When a transceiver's latch is released, something must push the module out far enough to grip. One part does this for a cage of four ports. Datum: middle of the cage's mouth, on the board; y runs inward, z up.

- Ports are centred at x = ±7.125 and ±21.375, each 14 wide.
- A seated module ends at y = 47.5. The cage's rear wall begins at y = 48.8.
- Each port's socket fills z 0 to 5.4 and ends at y = 47.6.
- Inside the cage, 56.75 of width and z 0 to 9.45 are free at the rear wall.
- Dividers at x = 0 and ±14.25 stop about 0.5 short of the rear wall from z = 0.95 up, and can hold the part there.
- Push on a seated module: 5 to 15 N, through thousands of insertions.
- 120,000 cages a year.

Only 1.3 mm lies between a seated module and the rear wall, too little for coil springs. A flat plate with one bent arm per port fits, and one progressive die makes all four arms in a stroke.

I use 0.5 mm hard stainless 301. The strip stands behind the sockets, and two posts at x = ±14.25 rise from it. The arms leave the posts back to back, 3.5 high from z = 5.7, so they pass 0.3 above the sockets.

Each arm runs out to 13.2 from its post's middle and reaches forward to y = 46.6. A seated module bends it by 0.9. As a cantilever 11.2 long that gives 13 N and about 1,020 MPa; the post's twist should lower both while the port beside it is empty. The strip therefore has to be ordered with a yield above that, and its life must be tested.

An arm follows its module out by those 0.9 at most, and its force falls to nothing on the way. That alone doesn't bring out enough to grip. The fingers have to take the module by its front, which stands about 9 out of the cage even when seated: a standard module is 56.5 long, with 47.5 inside.

The plate is 56.6 wide, a loose fit between the sides.

CAD program (FreeCAD, mm):

```python
"""Ejector spring. A plate inside the cage's rear wall, with one arm for each port, which pushes the module out when its latch lets go."""

import math

import FreeCAD as App
import Part
from FreeCAD import Vector

PORT_W, PORT_H, CAGE_L, CAGE_T = 14, 8.95, 48.8, 0.25
PORT_PITCH = PORT_W + CAGE_T
WALL_X = [(i - 2) * PORT_PITCH for i in range(5)]
FLOOR_Z = 0.5
CAGE_W = 4 * PORT_PITCH + CAGE_T
CAGE_H = FLOOR_Z + PORT_H + CAGE_T
EJECTOR_T, EJECTOR_R, EJECTOR_SLIT, EJECTOR_REACH = 0.5, 2, 0.6, 46.6  # a seated module ends at 47.5 and bends its arm back
EJECTOR_W, EJECTOR_Z, ARM_Z, ARM_X = CAGE_W - 2 * CAGE_T - 0.15, (1, CAGE_H - 0.5), 5.7, (2, 13.2)  # the arms pass over the sockets
ARM_PATH = [(ARM_X[0], CAGE_L - EJECTOR_T / 2), (ARM_X[0] + 0.6, CAGE_L - EJECTOR_T / 2), (ARM_X[1], EJECTOR_REACH + EJECTOR_T / 2)]
ARM_POSTS, ARM_STRIP_TOP = WALL_X[1::2], ARM_Z - EJECTOR_SLIT  # the arms stand back to back on two posts, each held by a divider's step


def bent(path, t, r, height):
    """A strip of sheet t thick, bent to the inside radius r along a middle line that runs along x, then turns towards -y."""
    (x0, y0), (x1, y1), (x2, y2) = path
    angle = math.atan2(y1 - y2, x2 - x1)
    cx, cy = x1 - (r + t / 2) * math.tan(angle / 2), y1 - (r + t / 2)  # centre of the bend

    def on_bend(radius, a):
        return Vector(cx + radius * math.sin(a), cy + radius * math.cos(a), 0)

    dx, dy = t / 2 * math.sin(angle), t / 2 * math.cos(angle)
    start = Part.makePolygon([
        on_bend(r, 0),
        Vector(x0, y0 - t / 2, 0),
        Vector(x0, y0 + t / 2, 0),
        on_bend(r + t, 0),
    ])
    outside = Part.Arc(on_bend(r + t, 0), on_bend(r + t, angle / 2), on_bend(r + t, angle)).toShape()
    end = Part.makePolygon([
        on_bend(r + t, angle),
        Vector(x2 + dx, y2 + dy, 0),
        Vector(x2 - dx, y2 - dy, 0),
        on_bend(r, angle),
    ])
    inside = Part.Arc(on_bend(r, angle), on_bend(r, angle / 2), on_bend(r, 0)).toShape()
    profile = Part.Wire(start.Edges + [outside] + end.Edges + [inside])
    return Part.Face(profile).extrude(Vector(0, 0, height))


def plate(x, width, top):
    """A flat piece of the ejector against the rear wall, centred on x."""
    corner = Vector(x - width / 2, CAGE_L - EJECTOR_T, EJECTOR_Z[0])
    return Part.makeBox(width, EJECTOR_T, top - EJECTOR_Z[0], corner)


ejector = plate(0, EJECTOR_W, ARM_STRIP_TOP)
parts = [plate(x, 2 * ARM_X[0], EJECTOR_Z[1]) for x in ARM_POSTS]
right_arm = bent(ARM_PATH, EJECTOR_T, EJECTOR_R, EJECTOR_Z[1] - ARM_Z)
left_arm = right_arm.mirror(Vector(0, 0, 0), Vector(1, 0, 0))
for x in ARM_POSTS:
    parts += [arm.translated(Vector(x, 0, ARM_Z)) for arm in (right_arm, left_arm)]

result = ejector.multiFuse(parts).removeSplitter()
Part.show(result)
```
